The purge valve on our gas stick needs a port on top: a 1/4 inch male face seal, 9/16-18 UNF. It is normally capped, and the fitter connects a purge line to it.

Heights count down from the sealing plane. There an annealed nickel gasket, 11.9 mm across, 0.7 mm thick and with a 5.6 mm hole, is squeezed on a 7.85 mm circle. The mating nut has a thread core of 12.76 mm and reaches down to 12.1 mm. At 22 mm lies the valve body's flat face, with a lip of 6.35 mm outside and 4.6 mm bore, flush in a groove 10.75 mm across. Our welding electrode can turn inside that bore, entering from the port.

Tightening the nut must not twist the joint with the valve. Gas reaches 17.2 bar and may meet no rubber, grease, thread or metal rougher than Ra 0.4 µm. Temperature is −26 to 74 °C. Quantity: 1,000 a year.

The joint at the valve is only a 6.35 mm ring with a 0.875 mm wall, and a spanner on the cap's nut would twist it. A hexagon of 15.88 mm across flats takes a second spanner, so the torque stays above the weld. It also sets the stock: the fitting is turned from 316L hexagon bar, drilled, reamed to Ra 0.6 µm and electropolished. Electropolishing only about halves the roughness: the reamed bore comes to about Ra 0.3 µm, but one left as drilled, at Ra 1.6 µm or more, would stay above the 0.4 allowed.

The lower end repeats the lip's diameter and bore for a butt weld without a crevice. It is only 1.8 mm long, because the electrode works from inside and needs no grip outside.

On top, a bead of 1 mm radius stands 0.4 mm proud on the 7.85 mm circle and bites the gasket. The gas pushes there with 1.72 × π/4 × 7.85² = 83 N.

A plain 12.2 mm nose enters the nut's 12.76 mm core first and brings the threads into line. The thread runs to 12.7 mm, just past the nut's reach, and lies wholly outside the seal.

CAD program (FreeCAD, mm):

```python
"""Male fitting."""

import FreeCAD as App
import Part
from FreeCAD import Vector

BRANCH_D = 6.35
BRANCH_BORE = 4.6
BEAD_H = 0.4
BEAD_R = 1
PURGE_BEAD = 7.85
MALE_L, MALE_NOSE, MALE_FLATS, MALE_HEX, MALE_HEX_L = 22, 12.2, 15.88, 15.7, 4.5
THREAD_D, THREAD_LO, THREAD_HI = 14.29, -12.7, -4.8


def half_section(*corners):
    """Face to revolve, through (diameter, z)."""
    points = [Vector(d / 2, 0, z) for d, z in corners]
    return Part.Face(Part.makePolygon(points + points[:1]))


def flats(across, z, height, count=2, turn=0):
    """What a cutter takes off to leave spanner flats."""
    box = Part.makeBox(10, across, height, Vector(across / 2, -across / 2, z))
    cuts = [box.rotated(Vector(0, 0, 0), Vector(0, 0, 1), turn + i * 360 / count) for i in range(count)]
    return cuts[0].multiFuse(cuts[1:])


def bead(d):
    """The round sealing bead of a face seal, its crest at z = 0."""
    return Part.makeTorus(d / 2, BEAD_R, Vector(0, 0, -BEAD_R))


back = -MALE_HEX - MALE_HEX_L
male = half_section(
    (BRANCH_BORE, -BEAD_H), (MALE_NOSE - 2 * 0.3, -BEAD_H), (MALE_NOSE, -BEAD_H - 0.3),
    (MALE_NOSE, THREAD_HI), (THREAD_D, THREAD_HI - 1), (THREAD_D, THREAD_LO),
    (MALE_NOSE, THREAD_LO), (MALE_NOSE, -MALE_HEX), (15.4, -MALE_HEX), (18.4, -MALE_HEX - 0.8),
    (18.4, back + 0.8), (15.4, back), (BRANCH_D, back), (BRANCH_D, -MALE_L), (BRANCH_BORE, -MALE_L),
).revolve(Vector(0, 0, 0), Vector(0, 0, 1), 360)
male = male.cut(flats(MALE_FLATS, back, MALE_HEX_L, 6, 30))
male = male.fuse(bead(PURGE_BEAD)).removeSplitter()

result = male
Part.show(result)
```
